Design the plate on which one leg of a free-standing welding column rests on a concrete floor, at 160 a year. The leg is a downward-open channel 120 mm wide that can be trimmed to follow the plate; measured back from the axis of the 60 mm roller in its tip, which touches the same floor, the channel ends at 1,268 mm, and an 8 mm base plate 170 mm wide, centred at 776 mm, butts against the sole 70 mm inboard of the leg's middle. It carries up to 6 kN, and for towing the column is tipped about the rollers by raising it 40 mm at a point 1,016 mm behind them, when the sole should clear small debris and floor joints by at least 5 mm.

Towing settles the shape. The sole starts 64 mm behind the roller's axis, which leaves 34 mm to the roller itself. Left flat, its front edge would rise only 64 × 40 / 1,016 = 2.5 mm. I bend the first 150 mm up by 2.5 degrees. The lowest point is then the bend, 214 mm behind the roller, and it rises 8.4 mm.

It is 8 mm S235, level with the base plate that it is welded to, laser-cut and bent once. The width of 140 mm meets the base plate and leaves a 10 mm ledge on each side of the leg for a fillet weld. At the back it runs 12 mm past the leg for the same reason. The flat part is 1,066 mm long, so 6 kN presses on the concrete with only 0.04 MPa. The corners are rounded by 5 mm.

CAD program (CadQuery, mm):

```python
"""Sole. x = 0 is the base plate's middle, 776 behind the roller's axis, which lies toward -x; z = 0 is the floor."""

import math
import cadquery as cq

SOLE_T, SOLE_W, SOLE_X, SOLE_R = 8, 140, (-712, 504), 5
TOE_L, TOE_ANGLE, TOE_R = 150, 2.5, 10  # each sole's toe is bent up, and clears the floor by 8 when the column is towed
TOE_X, TOE_RISE = SOLE_X[0] + TOE_L, TOE_L * math.tan(math.radians(TOE_ANGLE))

# The bend's two arcs share a centre above the sole
SIN, COS = math.sin(math.radians(TOE_ANGLE)), math.cos(math.radians(TOE_ANGLE))
OUTER_R = TOE_R + SOLE_T
BEND_X = TOE_X + OUTER_R * math.tan(math.radians(TOE_ANGLE / 2))

result = (
    cq.Workplane("XZ")
    .moveTo(SOLE_X[0], TOE_RISE)
    .lineTo(BEND_X - OUTER_R * SIN, OUTER_R - OUTER_R * COS)
    .tangentArcPoint((BEND_X, 0), relative=False)
    .lineTo(SOLE_X[1], 0)
    .lineTo(SOLE_X[1], SOLE_T)
    .lineTo(BEND_X, SOLE_T)
    .tangentArcPoint((BEND_X - TOE_R * SIN, OUTER_R - TOE_R * COS), relative=False)
    .lineTo(SOLE_X[0] + SOLE_T * SIN, TOE_RISE + SOLE_T * COS)
    .close()
    .extrude(SOLE_W / 2, both=True)
    .faces("<X or >X")
    .edges("not |Y")
    .fillet(SOLE_R)
)
```
